On the idle side of a robot's shoulder joint, one cheek of a fork supports the upper arm, and the wiring passes along the axis. This part links cheek and arm. x is measured outward from the arm's middle plane.
- Bearing: 50 × 72 × 12 mm, from x = 61 to 73. Its outer ring is pressed into the arm, so the inner one must be free to slide.
- Cheek: cast aluminium, x = 76 to 89, with a 56 H7 bore and six M5 threads on a 70 mm circle.
- Wiring: a nylon bush for a 42 mm bore goes into each mouth, 12 mm deep, with a 48 mm flange.
- A cover's inside lies at x = 116.5.
- Load: up to 3.4 kN across the bearing, while the arm swings through 223°.
- It is fitted from outside and must come out again for repairs without hammering.
- 800 a year, dry surroundings.

The part is a flanged tube, so it is turned from C45 bar and drilled. Steel suits the journal, because a ring that slides would wear aluminium. Blackening leaves the fits as they are.

- The journal is 49.99 mm, a sliding fit. With the 42 mm bore it has a 4 mm wall. At its root, 6.2 mm from the bearing's middle, 3.4 kN gives 21 N m and about 3.4 MPa in bending, and on so short a lever more in shear, about 12 MPa. The bushes set the bore, and strength does not.
- A 55.96 mm spigot centres the part in the cheek. It has 0.04 mm of play or more, so friction under the flange carries the load: six screws drawn to 7 kN each hold 5 kN at a friction of 0.12.
- The flange is 84 mm across and 7 mm thick. The six M5 heads are sunk 5 mm into it, which keeps them out of the wiring's way. M5 × 12 screws reach 10 mm into the cheek, two diameters.
- Two M4 threads in the flange take jacking screws, which push the spigot out of its bore.

The model, in CadQuery:

```python
"""J2 trunnion, on the idle side of the shoulder joint.

z runs outward from the arm's middle plane, as x does in the text above.
"""

import cadquery as cq

SHOULDER_FACE = 89
BARREL_HALF = 73
CLEAR = {4: 4.5, 5: 5.5}
SLIP = 0.04  # off a shaft that slips in
G6 = 0.01
END_PLAY = 0.2  # at one bearing of each pair, for the tolerances of what lies between them
bore, wide = 50, 12  # 6910 bearing
stub, rim, screw_circle, screw = 56, 84, 70, 5
TRUNNION_RIM, TRUNNION_BORE = 7, 42
EDGE = 0.4

start = BARREL_HALF - wide
seat_end = BARREL_HALF + END_PLAY
end = SHOULDER_FACE + TRUNNION_RIM

bearing_seat = (
    cq.Workplane("XY", origin=(0, 0, start))
    .circle((bore - G6) / 2)
    .extrude(seat_end - start)
    .faces("<Z").edges().chamfer(EDGE)
)
spigot = (
    cq.Workplane("XY", origin=(0, 0, seat_end))
    .circle((stub - SLIP) / 2)
    .extrude(SHOULDER_FACE - seat_end)
    .faces("<Z").edges().chamfer(EDGE)
)
flange = (
    cq.Workplane("XY", origin=(0, 0, SHOULDER_FACE))
    .circle(rim / 2)
    .extrude(TRUNNION_RIM)
    .edges("%CIRCLE").chamfer(EDGE)
)

body = (
    flange.union(spigot).union(bearing_seat)
    .faces(">Z").workplane(origin=(0, 0, end))
    .hole(TRUNNION_BORE)
    .faces("<Z or >Z").edges(cq.selectors.RadiusNthSelector(0)).chamfer(EDGE)
)

# Counterbored holes for cap screws, and two jacking threads between them
result = (
    body
    .faces(">Z").workplane(origin=(0, 0, end))
    .polarArray(screw_circle / 2, 30, 360, 6)
    .cboreHole(CLEAR[screw], 9.5, screw)
    .faces(">Z").workplane(origin=(0, 0, end))
    .pushPoints([(screw_circle / 2, 0), (-screw_circle / 2, 0)])
    .hole(4)
)
```
